Our small frog robot needs a face, and the face has to hold its distance sensor. Datum: the centre line at the top of the deck on which it stands.

The sensor's board, 45.5 x 20.5 mm, lies against the back, its centre 38 mm up. Two cans 16 mm in diameter and 12 long point forward through the face, 26 mm apart and level with that centre. A crystal of 10.2 x 3.8 mm, 3.5 high, points forward 7.5 mm lower. The board's M1.6 holes are 42.5 mm apart across and 17.5 in height.

The deck is 3 mm thick, and a battery holder lies flat against its underside. It has two slots, 10.25 x 3.25 mm, 14 mm to either side of the centre, and an M3 x 10 countersunk screw coming up between them.

The sensor weighs under 10 g, but the robot will fall on its face at times. It should be friendly and plainly a frog. 2,000 a year.

The sensor's cans make the frog's eyes. I give them 16.5 mm holes, and the crystal an 11.2 x 4.6 mm slot that passes for a nose. The outline is two round lobes over wider cheeks, 69 mm wide and 52.5 high, with a smile cut through.

Laser-cut 3 mm extruded acrylic suits so free an outline and fits the deck's slots. The four 1.8 mm sensor holes are drilled afterwards, since a laser tapers so small a hole. The upper two leave only 1.4 mm to the edge of the lobes, so their screws must be tightened gently. That is the weak spot in a fall.

At the foot, two 10 mm tabs, 2.7 long, stop short of the deck's underside. A T-slot between them takes the M3 nut. It ends 7.8 mm up, about 2.8 mm below the mouth. The tabs' inner and outer roots have round nicks, 0.4 mm in radius, where acrylic would otherwise crack. The outer roots need them too, since the shoulder runs on past the tabs to about 22.7 mm: without nicks, the corners 19 mm from the centre would be sharp and could crack in a fall. The outer nicks are centred on the shoulder 19.4 mm to either side.

The model, in OpenSCAD:

```openscad
// Face plate, drawn lying on its back: y runs up from the top of the deck, and z forward from the plate's back.

$fn = 96;

T = 3;  // extruded acrylic to ISO 7823-2, which holds 5%; cast sheet strays too far for the slots
T_LIMIT = 0.15;
TAB_L = T - 2 * T_LIMIT;  // so that no tab lifts the battery holder off a thin deck
M3_HOLE = 3.2;
M16_HOLE = 1.8;
NUT_POCKET_W = 5.7;  // takes an ISO 4032 M3 nut
NUT_POCKET_H = 2.6;
NUT_SEAT = 2.8;  // from the plate's shoulder
STEM_DEPTH = 7.8;
INNER_R = 0.25;
LEAD_IN = 0.4;  // at the tip of each tab
RELIEF_R = 0.4;  // at the root of each tab
LOBE_X = 12.5;
LOBE_R = 15;
LOBE_Z = 37.5;
CHEEK_R = 22;
CHEEK_Z = 19.5;
CHIN_W = 45;
FACE_TAB_X = 14;
FACE_TAB = 10;
EYE_Z = 38;
EYE_HOLE = 16.5;
NOSE_L = 11.2;
NOSE_W = 4.6;
MOUTH_X = 17;
MOUTH_Z = 18.3;
MOUTH_END = 1.5;
UPPER_LIP_Z = 13.3;
UPPER_LIP_R = 14;
LOWER_LIP_Z = 9.3;
LOWER_LIP_R = 12;
SENSOR_SCREWS_X = 42.5;
SENSOR_SCREWS_Y = 17.5;
SENSOR_SCREWS = [for (i = [-1, 1], j = [-1, 1]) [i * SENSOR_SCREWS_X / 2, j * SENSOR_SCREWS_Y / 2]];
CAN_PITCH = 26;
CRYSTAL_Y = -7.5;
EPS = 0.01;

function arc(centre, r, from, to, n = 48) =
    [for (i = [0:n]) let (a = from + (to - from) * i / n) centre + r * [cos(a), sin(a)]];

// Half the angle that a lip's bend turns through.
function lip_angle(end_y, bend_y) = atan((end_y - bend_y) / MOUTH_X);

module pair(pitch) {
    for (s = [-1, 1])
        translate([s * pitch / 2, 0])
            children();
}

// A screw's stem and its nut's pocket, running up from a shoulder at y = 0.
module t_slot() {
    translate([-M3_HOLE / 2, -EPS])
        square([M3_HOLE, STEM_DEPTH + EPS]);
    translate([0, NUT_SEAT + NUT_POCKET_H / 2])
        offset(r = INNER_R)
            square([NUT_POCKET_W - 2 * INNER_R, NUT_POCKET_H - 2 * INNER_R], center = true);
}

// Two tabs with lead-ins, hanging from a shoulder at y = 0.
module tabs(pitch, width) {
    pair(pitch)
        polygon([
            [-width / 2, EPS],
            [-width / 2, LEAD_IN - TAB_L],
            [LEAD_IN - width / 2, -TAB_L],
            [width / 2 - LEAD_IN, -TAB_L],
            [width / 2, LEAD_IN - TAB_L],
            [width / 2, EPS]
        ]);
}

// Round nicks in the shoulder at the tabs' inner and outer roots, where acrylic would crack.
module reliefs(pitch, width) {
    pair(pitch)
        pair(width + 2 * RELIEF_R)
            circle(RELIEF_R);
}

module outline() {
    difference() {
        union() {
            translate([0, CHEEK_Z])
                pair(2 * LOBE_X)
                    circle(CHEEK_R);
            translate([0, LOBE_Z])
                pair(2 * LOBE_X)
                    circle(LOBE_R);
            translate([-CHIN_W / 2, 0])
                square([CHIN_W, CHEEK_Z]);
        }
        translate([-2 * CHEEK_R, -CHEEK_R])
            square([4 * CHEEK_R, CHEEK_R]);
    }
    tabs(2 * FACE_TAB_X, FACE_TAB);
}

module smile() {
    top = MOUTH_Z + MOUTH_END / 2;
    low = MOUTH_Z - MOUTH_END / 2;
    upper = lip_angle(top, UPPER_LIP_Z);
    lower = lip_angle(low, LOWER_LIP_Z);
    polygon(concat(
        arc([0, UPPER_LIP_Z + UPPER_LIP_R / cos(upper)], UPPER_LIP_R, 270 - upper, 270 + upper),
        arc([MOUTH_X, MOUTH_Z], MOUTH_END / 2, 90, -90),
        arc([0, LOWER_LIP_Z + LOWER_LIP_R / cos(lower)], LOWER_LIP_R, 270 + lower, 270 - lower),
        arc([-MOUTH_X, MOUTH_Z], MOUTH_END / 2, 270, 90)
    ));
}

linear_extrude(T)
    difference() {
        outline();
        reliefs(2 * FACE_TAB_X, FACE_TAB);
        t_slot();
        // eyes and nose take the cans and the crystal of an HC-SR04
        translate([0, EYE_Z])
            pair(CAN_PITCH)
                circle(d = EYE_HOLE);
        translate([0, EYE_Z + CRYSTAL_Y])
            hull()
                pair(NOSE_L - NOSE_W)
                    circle(d = NOSE_W);
        smile();
        translate([0, EYE_Z])
            for (p = SENSOR_SCREWS)
                translate(p)
                    circle(d = M16_HOLE);
    }
```
